A flat screen keeps coarse chips from the coolant pump of a surface grinder. It stands upright across a channel in the tank, and is lifted out by hand every week for cleaning. Two of these parts, one at each side, hold it upright and guide it; that makes twelve a year.

The channel's side walls are flat steel sheets whose faces are 128 mm apart. The lower of the two walls is 201 mm high, measured from the tank's floor. The screen is 122 mm wide, 2 mm thick and 218 mm high, and stands on the floor.

The parts are always wet, and the coolant carries grit and fine swarf. If the screen clogs, coolant up to 201 mm deep pushes on it from one side: 9.81e-6 × 201² × 122 / 2 = 24 N, or 12 N for each guide.

A small channel with its open side towards the screen does the job. Steel channel this small is not a stock size, so I saw bright flat bar 10 x 8 to length, mill the slot into one of its 8 mm faces from end to end, and deburr it, so that no edge catches the screen or a hand. It is mild steel S235, which can be welded to the tank's sheet and painted with it.

The channel is 8 mm wide and 10 mm deep, with walls of 2 mm. Its slot is therefore 4 mm wide for a 2 mm screen. The 1 mm at each side lets grit fall through; in a close slot it would jam the screen.

The slot is 8 mm deep. Between the two slot floors there are 124 mm, so the screen also has 1 mm at each edge and stands 7 mm deep in each guide. Even pushed right over to one side, it keeps 6 mm in the other.

The length is 201 mm, the full height of the lower wall. The screen stands 17 mm above it. A load of 12 N is nothing for 2 mm flanges.

The part in OpenSCAD (millimetres):

```openscad
// Screen guide.

$fn = 96;

TANK_SHEET = 4;
BAFFLE_TOP = 205;
SCREEN_GUIDE = [8, 10, 2];

width = SCREEN_GUIDE[0];
depth = SCREEN_GUIDE[1];
wall = SCREEN_GUIDE[2];
eps = 0.01;

linear_extrude(BAFFLE_TOP - TANK_SHEET)
    difference() {
        translate([-width / 2, 0])
            square([width, depth]);
        translate([-width / 2 + wall, wall])
            square([width - 2 * wall, depth - wall + eps]);
    }
```
